Under a picking robot's forearms hangs a small platform. This bracket carries one side of it, and a levelling rod holds it upright through the same piece. Datum: the platform pin's axis and the bracket's inner face.

- Pin: 15 mm, clamped through the bracket against the hinge's 19 mm spacer.
- Platform plate: its top lies 40 mm below the axis, with 6.6 mm holes 30 mm either side of it, 6.35 mm outward from the inner face; screws come from below.
- Rod: joined by an M8 screw parallel to the pin, 80 mm to one side and 52 mm up. Its 12 mm spacer must seat 10 mm outward from the inner face.
- Rod force up to 300 N either way, at every pick. A hand may push the platform along the pin with 300 N.
- Moving mass should be low. Dry hall.
- One per robot, 60 a year.

Three interfaces lie in one plane, so a flat plate joins them. It is 12.7 mm thick, in 7075-T6 for strength at low mass: a laser-cut blank, then milled all over.

The thickness comes from the feet. Each M6 thread runs up the middle of a leg and keeps 3.35 mm of metal on either side. The legs are 16 mm wide, with threads 14 mm deep, and an arch opens the space between them.

The rod's spacer must seat at 10 mm, so a 14 mm spot face takes 2.7 mm off round the M8 hole. The arm to that hole runs into the body through a 20 mm hollow curve, because the rod's force reverses there and a sharp corner would start a crack. A radius of 17 mm round the pin and 13 mm round the screw leaves 9.5 and 9 mm of metal.

CAD program (OpenSCAD, mm):

```openscad
// Lever bracket, lying on its inner face (z = 0): z runs outward along the platform pin's axis, and y is up on the robot.

$fn = 96;
eps = 0.01;

CRANK_IN = [80, 52];  // the levelling rod's screw, from the platform pin
LEAD_IN = 0.5;
TAP_DRILL = [[4, 3.3], [5, 4.2], [6, 5], [8, 6.8]];
DRILL_PAST = 4;  // a blind tapped hole is drilled this much deeper than its thread
PIN_D = 15;
CRANK_T = 10;
CRANK_EYE_R = 13;
ROD_BOLT = 8;
BRACKET_T = 12.7;
BRACKET_H = 40;
BRACKET_W = 76;
BRACKET_LEG = 16;
BRACKET_TOP_R = 17;
BRACKET_SHOULDER = [-10, 6];  // height of the centre, radius
BRACKET_ARCH = [-28, 11];
LEVER_THROAT = [-5, 20];
LEVER_SPOT_D = 14;
BRACKET_THREAD = 14;
FOOT_Y = (BRACKET_W - BRACKET_LEG) / 2;

lever = true;

function polar(radius, angle) = radius * [cos(angle), sin(angle)];

function heading(a, b) = atan2(b.y - a.y, b.x - a.x);

// The direction from a circle's centre to where the belt leaves it for the next one.
function side_angle(a, b) =
    heading(a, b) - acos((a[2] - b[2]) / norm([b.x - a.x, b.y - a.y]));

// Points along the belt's arc on circle c, anticlockwise if r > 0, clockwise if r < 0.
function wrap_arc(c, from, to) =
    let (
        r = c[2],
        sweep = r < 0 ? -((from - to + 720) % 360) : (to - from + 720) % 360,
        steps = ceil($fn * abs(sweep) / 360)
    )
    r == 0
        ? [[c.x, c.y]]
        : [for (i = [0 : steps]) [c.x, c.y] + polar(r, from + sweep * i / steps)];

// An outline that runs anticlockwise round circles [x, y, r] like a belt; r < 0 is hollow, r = 0 a sharp corner.
module wrapped_outline(circles) {
    n = len(circles);
    sides = [for (i = [0 : n - 1]) side_angle(circles[i], circles[(i + 1) % n])];
    polygon([
        for (i = [0 : n - 1])
            each wrap_arc(circles[i], sides[(i + n - 1) % n], sides[i])
    ]);
}

module bore(d, z0, z1) {
    translate([0, 0, min(z0, z1)])
        cylinder(d = d, h = abs(z1 - z0));
}

// A blind tapped hole, down from the origin.
module tapped(d, depth, past = DRILL_PAST) {
    bore(d, eps, -depth);
    bore(lookup(d, TAP_DRILL), eps, -depth - past);
}

// A through hole with a lead-in chamfer at both ends.
module pin_bore(d, t, lead) {
    r = d / 2;
    rotate_extrude()
        polygon([
            [0, -eps],
            [r + lead + eps, -eps],
            [r, lead],
            [r, t - lead],
            [r + lead + eps, t + eps],
            [0, t + eps]
        ]);
}

module bracket_outline(lever) {
    side = BRACKET_W / 2;
    leg = BRACKET_W / 2 - BRACKET_LEG;
    arch_y = BRACKET_ARCH[0];
    arch_r = BRACKET_ARCH[1];
    shoulder_y = BRACKET_SHOULDER[0];
    shoulder_r = BRACKET_SHOULDER[1];
    throat_y = LEVER_THROAT[0];
    throat_r = LEVER_THROAT[1];
    feet = [
        [-side, -BRACKET_H, 0],
        [-leg, -BRACKET_H, 0],
        [arch_r - leg, arch_y, -arch_r],
        [leg - arch_r, arch_y, -arch_r],
        [leg, -BRACKET_H, 0],
        [side, -BRACKET_H, 0]
    ];
    back = lever
        ? [[side + throat_r, throat_y, -throat_r], [CRANK_IN.x, CRANK_IN.y, CRANK_EYE_R]]
        : [[side - shoulder_r, shoulder_y, shoulder_r]];
    top = [[0, 0, BRACKET_TOP_R], [shoulder_r - side, shoulder_y, shoulder_r]];
    wrapped_outline(concat(feet, back, top));
}

difference() {
    linear_extrude(BRACKET_T)
        bracket_outline(lever);

    pin_bore(PIN_D, BRACKET_T, LEAD_IN);

    for (s = [-1, 1])
        translate([s * FOOT_Y, -BRACKET_H, BRACKET_T / 2])
            rotate([90, 0, 0])
                tapped(6, BRACKET_THREAD);

    if (lever)
        translate(CRANK_IN) {
            bore(ROD_BOLT, -eps, BRACKET_T + eps);
            bore(LEVER_SPOT_D, CRANK_T, BRACKET_T + eps);
        }
}
```
